The end wall of a wire grill basket, on the handle side, needs a top edge. The wall's ten upright ribs hang from it, and it ties the two sides of the mouth together.

Take the bar's middle as datum, x toward the handle, y across, z up. The ribs are 1.4 mm wire, centred at x = 1.45, every 12.5 mm out to y = ±56.25; they are welded on and sink 0.5 mm. Above lies the 4 mm wire of the mouth, centred at z = 2.75. It crosses at about y = ±67, just where it turns inward toward the handle, and is welded there too. Nothing may stand out past y = ±70, where hands and the carton are.

With a kilo of food held out by the handle, the mouth twists each end of the bar with up to 350 N mm. Over a barbecue, coated afterwards. 50,000 a year.

A straight steel wire, 2.5 mm thick, is enough. The twist from the mouth bends it with 350 N mm; over 1.53 mm³ that is about 230 MPa between the welds, and about 330 MPa at a weld's saddle with the weld metal ignored. S355 has 355 MPa.

It is 139 mm long, so its ends stand at y = ±69.5: past the crossings at ±67, yet within the 70 mm limit. A 0.5 mm chamfer takes the sharp edge off each end.

The frame wire sits in a saddle 0.5 mm deep near each end. That is the bar as welded: resistance welding sinks one wire into the other, and the height of 2.75 mm between centres already counts on it. The blank is only straightened, cut and chamfered.

The part in CadQuery (millimetres):

```python
"""Rim bar."""

import math

import cadquery as cq

WIDTH = 140
FRAME_D = 4
BAR_D = 2.5
COIL_D = 0.8
SET_DOWN = 0.5  # a wire sinks this far onto the wire that it is resistance-welded to
TRIM = 1  # a wire's end past its last crossing
BAR_CHAMFER = 0.5
COIL_R = 5.4
HINGE_X, SHOULDER_X, NECK_X = COIL_R + COIL_D / 2, 227, 272
RIM_Y, LEG_Y, FRAME_R = (WIDTH - FRAME_D) / 2, 16, 8


def frame_side():
    """One side of the main frame, from the hinge round the shoulder to the neck."""
    turn = math.atan2(RIM_Y - LEG_Y, NECK_X - SHOULDER_X)
    setback = FRAME_R * math.tan(turn / 2)  # from the shoulder's corner to the ends of its bend
    path = (
        cq.Workplane("XY")
        .moveTo(HINGE_X, RIM_Y)
        .lineTo(SHOULDER_X - setback, RIM_Y)
        .tangentArcPoint(
            (SHOULDER_X + setback * math.cos(turn), RIM_Y - setback * math.sin(turn)),
            relative=False,
        )
        .lineTo(NECK_X, LEG_Y)
    )
    return cq.Workplane("YZ", origin=(HINGE_X, RIM_Y, 0)).circle(FRAME_D / 2).sweep(path)


def rim_bar_blank():
    end = RIM_Y + TRIM + BAR_CHAMFER
    return (
        cq.Workplane("XZ")
        .circle(BAR_D / 2)
        .extrude(end, both=True)
        .edges("%CIRCLE")
        .chamfer(BAR_CHAMFER)
    )


side = frame_side().translate((-SHOULDER_X, 0, (FRAME_D + BAR_D) / 2 - SET_DOWN))

result = rim_bar_blank().cut(side).cut(side.mirror("XZ"))
```
